- Parts adhesive at up to 6 bar from the bearings of a small pump. The pump leans 15.5°, its left side lowest.
- Datum: top face of the inlet block below, 27 mm square; up is positive.
- Inlet block: 13 mm bore, 2.2 mm deep, with room in its mouth for an O-ring 13 × 1.25.
- Bearing block above: face at +13, with a 17 mm spigot that reaches down to +11. A bearing's 13 mm outer ring ends flush with it.
- This ring must be pushed up with about 29 N by a wave spring 9.4 × 12.4 mm, free height 3.5 mm, 16 N/mm.
- Shaft 5 mm, with two lip seals 5 × 10 × 3.
- Four M3 screws pass at ±9 mm.
- Any adhesive that gets past the seals must not reach the bearing.
- 150 a year.

Seals wear, so the shape has to deal with a leak as well as prevent one. The block is turned from acetal, which the adhesive doesn't attack, and milled to the 27 mm square.

A 13 mm spigot centres it below and backs the O-ring. The two seals sit in a 10 mm bore from that end. A 2 mm web stops them; 6 bar pushes on it with about 35 N.

Above the web is an 11 mm drain room. A 2 mm weep hole leads from just above its floor out through the left side, the lowest, so leaked adhesive runs out before it can rise to the bearing.

Higher up, a 12.7 mm pocket centres the wave spring. Its seat is 1.7 mm below the bearing, so the spring gives 16 × (3.5 − 1.7) = 29 N. A 17 mm bore takes the bearing block's spigot and stays 0.2 mm clear of its end, so the square faces close first. Four 3.4 mm holes pass the screws.

The part in build123d (millimetres):

```python
"""Seal housing."""

from math import hypot, radians, tan
from build123d import *

EDGE = 0.3  # broken edge
PILOT_PLAY = 0.03  # comes off each spigot
CLEAR = {2: 2.4, 2.5: 2.9, 3: 3.4, 4: 4.5, 6: 6.6}
END_PLAY = 0.2
SEAL_S = 93
BEARING_S = 106
SQUARE = 27
CORNER_D = 33
SEAL_L = BEARING_S - SEAL_S
TIE = 3
TIE_X = 9
TIES = [(x * TIE_X, y * TIE_X) for x, y in ((1, 1), (-1, 1), (-1, -1), (1, -1))]
WEEP_D, SEAL_WEB = 2, 2  # what passes the shaft seals runs out of the pump's low side before it reaches the bearings
LIP_SEAL = (5, 10, 3)
SEAL_SPIGOT_D = 13
SPIGOT_L = 2
BEARING_SPIGOT_D = 17
PUMP_SHOULDER_D = 11
SPRING_POCKET_D = 12.7
SPRING_POCKET_L = 1.5


def contour(*corners):
    """A turned contour of (diameter, z) from the bottom up. A third number chamfers that corner."""
    points = []
    for k, (d, z, *size) in enumerate(corners):
        if not size:
            points.append((d, z))
            continue
        for other in (corners[k - 1], corners[k + 1]):
            share = size[0] / hypot((other[0] - d) / 2, other[1] - z)
            points.append((d + (other[0] - d) * share, z + (other[1] - z) * share))
    return points


def bore(*corners):
    """The contour of a hollow. A third number on its first or last corner gives that mouth a lead-in."""
    (d0, z0, *first), *between, (d1, z1, *last) = corners
    start = [(d0 + 2 * first[0], z0), (d0, z0 + first[0])] if first else [(d0, z0)]
    end = [(d1, z1 - last[0]), (d1 + 2 * last[0], z1)] if last else [(d1, z1)]
    return contour(*start, *between, *end)


def section(points):
    """The half section between a contour and the axis."""
    points = [(0, points[0][1])] * (points[0][0] > 0) + list(points) + [(0, points[-1][1])] * (points[-1][0] > 0)
    with BuildSketch(Plane.XZ) as sketch:
        Polygon(*[(d / 2, z) for d, z in points], align=None)
    return sketch.sketch


def point_of(d):
    """Length of a twist drill's point."""
    return d / 2 / tan(radians(59))


def hole(*steps, point=False):
    """A stepped hole of (diameter, depth) that goes down from z = 0."""
    points, top = [], 0
    for d, depth in steps:
        points += [(d, -top), (d, -depth)]
        top = depth
    points += [(0, -top - point_of(steps[-1][0]))] * point
    with BuildPart() as tool:
        revolve(section(points[::-1]), Axis.Z)
    return tool.part


def radial(angle, radius, z):
    """A place on the side of a round piece; its z points outward."""
    return Rot(0, 0, angle) * Location((radius, 0, z), (0, 90, 0))


def square_flats(z0, z1):
    """What the mill takes off a round blank to leave the pump's square."""
    with BuildPart() as waste:
        with BuildSketch(Plane.XY.offset(z0)):
            Circle(CORNER_D)
            Rectangle(SQUARE, SQUARE, mode=Mode.SUBTRACT)
        extrude(amount=z1 - z0)
    return waste.part


SEAL_FLOOR, SEAL_ROOF, SEAL_PILOT = SEAL_L - SPIGOT_L - END_PLAY, 2 * LIP_SEAL[2] - SPIGOT_L + 0.2, SEAL_SPIGOT_D - PILOT_PLAY
SEAL_SKIN = contour((0, -SPIGOT_L), (SEAL_PILOT, -SPIGOT_L, EDGE), (SEAL_PILOT, 0), (CORNER_D, 0, EDGE), (CORNER_D, SEAL_L, EDGE), (0, SEAL_L))
DRAIN_FLOOR, SPRING_SEAT = SEAL_ROOF + SEAL_WEB, SEAL_FLOOR - SPRING_POCKET_L
SEAL_BORE = bore((LIP_SEAL[1], -SPIGOT_L, EDGE), (LIP_SEAL[1], SEAL_ROOF), (LIP_SEAL[0] + 0.6, SEAL_ROOF), (LIP_SEAL[0] + 0.6, DRAIN_FLOOR), (PUMP_SHOULDER_D, DRAIN_FLOOR), (PUMP_SHOULDER_D, SPRING_SEAT),
                 (SPRING_POCKET_D, SPRING_SEAT), (SPRING_POCKET_D, SEAL_FLOOR), (BEARING_SPIGOT_D, SEAL_FLOOR), (BEARING_SPIGOT_D, SEAL_L, EDGE))
WEEP, WEEP_L = radial(180, SQUARE / 2, DRAIN_FLOOR + WEEP_D / 2 + 0.2), (SQUARE - PUMP_SHOULDER_D) / 2 + 1

with BuildPart() as housing:
    revolve(section(SEAL_SKIN), Axis.Z)
    revolve(section(SEAL_BORE), Axis.Z, mode=Mode.SUBTRACT)
    add(square_flats(0, SEAL_L), mode=Mode.SUBTRACT)
    with Locations(*[(x, y, SEAL_L) for x, y in TIES]):
        add(hole((CLEAR[TIE], SEAL_L)), mode=Mode.SUBTRACT)
    with Locations(WEEP):
        add(hole((WEEP_D, WEEP_L)), mode=Mode.SUBTRACT)

result = housing.part
```
